This body holds the output contacts of a hot-plugged power module and guides the shelf's plug. 30,000 a year.

Datum, mm: x from the connector's centre, height from the board's top, y from the case's rear face.

- Plug: 44.5 x 14.7, corners of radius 3, centred at height 9.1, entering to y 22. Grooves: 3.8 diameter at (-8.8, 16.7) and (10.3, 16.7); 5.2 at (-4, 1.4).
- Board: 1.6 thick, edge at y 2.5; two 2.5 holes at x ±10, y 12.
- Case opening: 49.4 x 24.1.
- Straight power pins, 8 diameter, height 7.7: x 16.8, tip y 3; x 4.4, tip y 13. Each has a 10 x 1.5 collar 22 behind its tip.
- Right-angle pins (x, height, diameter, tip y, tail y): (-10.5, 4.4, 3.6, 4, 27.5); (-13.1 and -5.4, 10.4, 1.6, 3, 32); (-19.4, 6.7, 1, 9, 26.5); (-16.8, 6.7, 1, 11.7, 29.2); (-5.4, 6.7, 1, 18, 26).
- Mating force: 100 N. Flame-retardant; survives soldering nearby.

Eight contacts must stay in place under 100 N, so I mould the housing round them in glass-filled, flame-retardant PBT. Bosses of 13 mm enclose the power pins' collars. Ribs behind the floor bury each bent pin's elbow under 1.4 mm of plastic.

The shroud is 48 mm wide with 1.2 mm walls and a 2 mm floor. Its cavity is 22 mm deep and narrows by 1 degree a side for release, so the plug enters loosely and ends closely guided. Three half-round ribs fit the plug's grooves and key it.

A lip hangs over the board's edge and takes the push of mating, which would otherwise load the solder joints. Two pegs pass through the board and are heat-staked to 4.2 mm heads.

Both sides of the shroud are open for the first 10 mm. The edges there lean 4 degrees, because the mould shuts steel on steel along them.

CAD program (CadQuery, mm):

```python
"""DC housing, drawn with its pegs staked; they are moulded straight, reaching 4.2 mm below the board.

Origin: the case's middle, rear face and underside. The connector's centre is at x = 24.1, the board's top at z = 5.6.
"""

import math
import cadquery as cq

VENT_R = 0.5
DRAFT = 1
SLIGHT = 0.6
FIT = 0.1
BOARD_Z = 4
BOARD_T = 1.6
BOARD_Y = 2.5
DECK = BOARD_Z + BOARD_T
LEAD_L = 2.8
MOUTH_Y, SHELL, FLOOR, LIP_Z = 1, 1.2, 2, 2.9
POTTING = 1.4  # the housings are moulded round the contacts' elbows and collars
DOWEL_D, DOWEL_X, DOWEL_Y = 2.5, (-10, 10), 12  # pegs, heat-staked under the board
STAKE_D, STAKE_H = 4.2, 1.2  # the head
DC_X, DC_W, DC_TOP, DC_DEPTH, DC_R = 24.1, 48, 23.8, 22, 3.5
DC_GAP_Z, DC_GAP_L = (9.7, 20.3), 10  # open sides of the shroud
SHUT_OFF = 4  # their edges lean, for the mould shuts steel on steel along them
DC_KEYS = [(15.3, 22.3, 3), (34.4, 22.3, 3), (20.1, 7, 4.4)]  # x, z, diameter
CONTACTS = {  # diameter, height, tip to tail, bend radius, (x, y) of each tip
    "Precharge pin": (3.6, 10, 23.5, 4, [(13.6, 4)]),
    "Sense pin": (1.6, 16, 29, 3, [(11, 3), (18.7, 3)]),  # read the slot's address
    "Signal pin": (1, 12.3, 17.5, 2, [(4.7, 9), (7.3, 11.7)]),  # CAN
    "Enable pin": (1, 12.3, 8, 2, [(18.7, 18)])}  # makes last and breaks first: no power contact parts under load
POWER_D, POWER_Z, POWER_TIPS = 8, 13.3, [(40.9, 3), (28.5, 13)]  # +24 V makes first; 0 V after the precharge pin
POWER_L, POWER_COLLAR, POWER_NECK, POWER_BOSS = 22, (10, 1.5), 3, (13, 25)
FORWARD = cq.Vector(0, 1, 0)


def across(y):
    """The upright plane at y, facing forward; its sketch is drawn in z and x."""
    return cq.Workplane("ZX", origin=(0, y, 0))


def field(x0, x1, z0, z1, r=0):
    sketch = cq.Sketch().push([((z0 + z1) / 2, (x0 + x1) / 2)]).rect(z1 - z0, x1 - x0).reset()
    return sketch.vertices().fillet(r).reset() if r else sketch


def shroud(x, width, top, depth):
    """The outside of a connector, whose lip hangs over the board's edge and takes the mating force."""
    lip = (
        across(MOUTH_Y)
        .placeSketch(field(x - width / 2, x + width / 2, LIP_Z, top, 1))
        .extrude(BOARD_Y - MOUTH_Y)
    )
    body = (
        across(BOARD_Y)
        .placeSketch(field(x - width / 2, x + width / 2, DECK, top, 1))
        .extrude(MOUTH_Y + depth + FLOOR - BOARD_Y, taper=DRAFT)
    )
    return lip.union(body)


def dc_gaps():
    """The wedge that opens both sides of the shroud."""
    half = DC_W / 2 + 2 * SHELL
    return (
        across(MOUTH_Y)
        .placeSketch(field(DC_X - half, DC_X + half, *DC_GAP_Z))
        .extrude(DC_GAP_L, taper=SHUT_OFF)
    )


def make_contact(d, z, reach, r, x, y):
    """A right-angle pin with its tip at x, y."""
    path = (
        cq.Workplane("YZ", origin=(x, 0, 0))
        .moveTo(y, z)
        .lineTo(y + reach - r, z)
        .tangentArcPoint((y + reach, z - r), relative=False)
        .lineTo(y + reach, DECK - LEAD_L)
    )
    return across(y).center(z, x).circle(d / 2).sweep(path)


def make_power_pin(x, y):
    collar, high = POWER_COLLAR
    pin = across(y).center(POWER_Z, x).circle(POWER_D / 2).extrude(POWER_L + high + POWER_NECK)
    return pin.union(across(y + POWER_L).center(POWER_Z, x).circle(collar / 2).extrude(high))


back, half = MOUTH_Y + DC_DEPTH + FLOOR, DC_W / 2 - SHELL

cavity = (
    across(MOUTH_Y)
    .placeSketch(field(DC_X - half, DC_X + half, DECK + SHELL, DC_TOP - SHELL, DC_R))
    .extrude(DC_DEPTH, taper=DRAFT)
)
for x, z, d in DC_KEYS:  # ribs that key the shelf's plug
    key = cq.Solid.makeCone(
        d / 2, d / 2 + DC_DEPTH * math.tan(math.radians(SLIGHT)), DC_DEPTH, cq.Vector(x, MOUTH_Y, z), FORWARD
    )
    cavity = cavity.cut(cq.Workplane(obj=key))

housing = shroud(DC_X, DC_W, DC_TOP, DC_DEPTH).cut(cavity).cut(dc_gaps())

for x, y in POWER_TIPS:  # bosses that hold the power pins by their collars
    boss = (
        across(back)
        .center(POWER_Z, x)
        .circle(POWER_BOSS[0] / 2)
        .extrude(y + POWER_BOSS[1] - back, taper=SLIGHT)
    )
    housing = housing.union(boss)

# Ribs behind the housing, each round one contact's elbow and down to the board.
for d, z, reach, _, tips in CONTACTS.values():
    rib_half = d / 2 + POTTING
    for x, y in tips:
        rib = (
            across(back)
            .placeSketch(field(x - rib_half, x + rib_half, DECK, z + rib_half, VENT_R))
            .extrude(y + reach + rib_half - back, taper=SLIGHT)
        )
        housing = housing.union(rib)

for d, z, reach, r, tips in CONTACTS.values():
    for x, y in tips:
        housing = housing.cut(make_contact(d, z, reach, r, x, y))
for x, y in POWER_TIPS:
    housing = housing.cut(make_power_pin(x, y))

dowel_r = DOWEL_D / 2 - FIT
for side in DOWEL_X:
    foot = cq.Vector(DC_X + side, DOWEL_Y, BOARD_Z)
    peg = cq.Solid.makeCone(dowel_r, dowel_r + FIT / 2, BOARD_T + SHELL / 2, foot)
    head = cq.Workplane("XY", origin=foot.toTuple()).circle(STAKE_D / 2).extrude(-STAKE_H)
    housing = housing.union(cq.Workplane(obj=peg).union(head))

result = housing
```
